This skin closes the inboard side of the right-hand fin on an unmanned aircraft, and 150 are needed a year. Measured from the fin panel's top front corner, the panel runs 302 mm down the leading edge and 196.5 mm aft; the skin is glued to a rebated nose strip, a spar cap 74 mm aft, ribs 73 and 153 mm down, a rear spar along the aft edge and a printed spigot at each end, and the finished fin is 24 mm thick, narrowing to 14 mm at the aft edge. A servo hatch of 62 mm down by 72 mm aft, with 3 mm corners, must fit into it, centred 200 mm down and 121 mm aft, with a 70 x 82 mm frame glued behind it, while the fin carries up to 75 N along its length and 45 N of side load outdoors.

The skin has to be light, glue well to wood and follow a gentle curve. Birch plywood of 0.8 mm does that without a laminating mould. The sheet is bent to the fin's section, and its outline and hatch opening are routed.

It starts just behind the nose, because the tightest curve belongs to the solid nose strip. The smallest radius left for the plywood is 15 mm. Dry, the sheet would crack there: it bends to about 28 mm with its face grain along the leading edge, and to 50 mm with the grain across. So the grain runs along the leading edge, and the front edge is soaked in hot water, clamped over a rounded batten and dried there before it is glued. From there it rises to the full half thickness of 12 mm, runs flat, and tapers at 11° to the rear spar.

The ends stop 0.15 mm short of the panel's limits for the bond line. The hatch opening is 62.6 x 72.6 mm with 3.3 mm corners, so the cover has an even gap of 0.3 mm. Paint keeps out the weather.

CAD program (build123d, mm):

```python
"""Right fin inner skin. Down the leading edge is -x, aft is +y, outboard is +z; x = 0 lies 22 mm above the fin panel's top front corner, z = 0 in the middle of the fin's thickness."""

import math
from build123d import *

SEAM = 0.15  # bond line at each end of the skin
FIN_PANEL = (22, 324)  # skinned part, down the leading edge from the corner between fin and tailplane
TAIL_THICK, TAIL_FLAT, TAIL_BLEND, TAIL_TAPER = 24, 160, 110, 11
TAIL_ARCS = ((3, 50), (15, 21), (70, 11))  # from the leading edge; one more arc runs into the flat side
TAIL_SKIN = 0.8
TAIL_HINGE_Y = 200
TAIL_BAY_Y = 121
RUDDER_BAY_X = 222
TAIL_VENT_Y = 172
TAIL_VENT = (22, 7)
HINGE_GAP = 3.5
COVER = (62, 72)


def sin(degrees):
    return math.sin(math.radians(degrees))


def cos(degrees):
    return math.cos(math.radians(degrees))


def tan(degrees):
    return math.tan(math.radians(degrees))


def tangent_arcs(start, heading, turns):
    """Arcs that turn clockwise one after the other, each as (centre, radius, first heading, last heading)."""
    arcs, at = [], Vector(start)
    for radius, turn in turns:
        arcs.append((at - Vector(-sin(heading), cos(heading)) * radius, radius, heading, heading - turn))
        at, heading = on_arc(arcs[-1], 1), heading - turn
    return arcs


def on_arc(arc, share, inset=0):
    centre, radius, first, last = arc
    heading = first + (last - first) * share
    return centre + Vector(-sin(heading), cos(heading)) * (radius - inset)


def draw_arcs(arcs, inset, side=1):
    return [Edge.make_three_point_arc(*((p.X, side * p.Y) for p in (on_arc(arc, share, inset) for share in (0, 0.5, 1)))) for arc in arcs]


TAIL_END = TAIL_HINGE_Y - HINGE_GAP


def tail_half(y, inset=0):
    """Half the thickness of fin and tailplane on the taper ahead of the hinge."""
    r = TAIL_BLEND - inset
    return TAIL_THICK / 2 - inset - r * (1 - cos(TAIL_TAPER)) - (y - TAIL_FLAT - r * sin(TAIL_TAPER)) * tan(TAIL_TAPER)


def tail_side(side, inset=0, end=TAIL_END):
    """One side of the section of fin and tailplane, from the leading edge to "end", drawn with its chord along x."""
    nose = tangent_arcs((0, 0), 90, TAIL_ARCS)
    at, heading = on_arc(nose[-1], 1), nose[-1][3]
    nose += tangent_arcs(at, heading, [((TAIL_THICK / 2 - at.Y) / (1 - cos(heading)), heading)])
    front, back = draw_arcs(nose, inset, side), draw_arcs(tangent_arcs((TAIL_FLAT, TAIL_THICK / 2), 0, [(TAIL_BLEND, TAIL_TAPER)]), inset, side)
    return [*front, Edge.make_line(front[-1] @ 1, back[0] @ 0), *back, Edge.make_line(back[0] @ 1, (end, side * tail_half(end, inset)))]


def cover_opening(x, y):
    with BuildSketch() as opening:
        with Locations((x, y)):
            RectangleRounded(COVER[0] + 0.6, COVER[1] + 0.6, 3.3)
    return opening.sketch


def tail_cut_outs(bays, vents=()):
    with BuildSketch() as cuts:
        for x in bays:
            add(cover_opening(x, TAIL_BAY_Y))
        for x in vents:
            with Locations((x, TAIL_VENT_Y)):
                SlotOverall(*TAIL_VENT, rotation=90)
    return cuts.sketch


def tail_skin(x0, x1, side, cuts=None):
    outer, inner = (tail_side(side, inset)[1:] for inset in (0, TAIL_SKIN))
    with BuildPart() as skin:
        with BuildSketch(Plane.YZ.offset(x0)):
            with BuildLine():
                add(outer + inner)
                Line(outer[0] @ 0, inner[0] @ 0)
                Line(outer[-1] @ 1, inner[-1] @ 1)
            make_face()
        extrude(amount=x1 - x0, dir=(1, 0, 0))
        if cuts:
            extrude(cuts, TAIL_THICK, both=True, mode=Mode.SUBTRACT)
    return skin.part


def make_left_fin_inner_skin():
    return tail_skin(FIN_PANEL[0] + SEAM, FIN_PANEL[1] - SEAM, -1, tail_cut_outs([RUDDER_BAY_X]))


result = mirror(make_left_fin_inner_skin(), Plane.YZ)
```
